A servo motor has no shaft seal, but the hole where its shaft leaves should be nearly closed against chips and fingers. This part turns with the shaft and does that.
- Shaft: 8.001 to 8.007 mm where the part sits, slightly smaller ahead of it.
- Datum: the front bearing's inner ring, 12.5 mm outside, which the part may touch.
- The hole in the housing is 10.6 mm and fixed; its outer face is 2.5 mm ahead of the datum.
- The customer's coupling needs the shaft free from 4 mm ahead of the datum.
- Fitted from the front, after the bearings. It carries no load but must not creep at 4500 r/min or rust in the open.
- Yearly need: 60,000.

Turned from stainless 303 bar: it stays in the open air and mustn't rust, and 303 cuts cleanly.

The outside is 9.8 mm, which leaves 0.4 mm all round in the 10.6 mm hole: narrow for a chip, wide enough never to rub. At 3.5 mm long it reaches from the bearing's inner ring to 1 mm beyond the housing's face, so the gap runs the full depth of the hole, and the coupling's length stays free.

With no load to carry, it needs no press fit, which would only strain a ground seat. The bore is 8.03 mm, some 0.025 mm over the shaft, for a film of retaining adhesive. A 0.3 mm chamfer in the bore at the bearing's end leads it onto the shaft, and another breaks the outer edge that shows.

CAD program (CadQuery, mm):

```python
"""Shaft collar.

Z = 0 is its front end, and Z runs rearward: the bearing's inner ring, the brief's datum, is at Z = 3.5.
"""

import cadquery as cq

LEAD_IN = 0.3
COLLAR_D, COLLAR_L, COLLAR_BORE = 9.8, 3.5, 8.03


def make_shaft_collar():
    return (
        cq.Workplane("XY")
        .circle(COLLAR_D / 2)
        .circle(COLLAR_BORE / 2)
        .extrude(COLLAR_L)
        .faces("<Z")
        .edges(cq.selectors.RadiusNthSelector(-1))
        .chamfer(LEAD_IN)
        .faces(">Z")
        .edges(cq.selectors.RadiusNthSelector(0))
        .chamfer(LEAD_IN)
    )


result = make_shaft_collar()
```
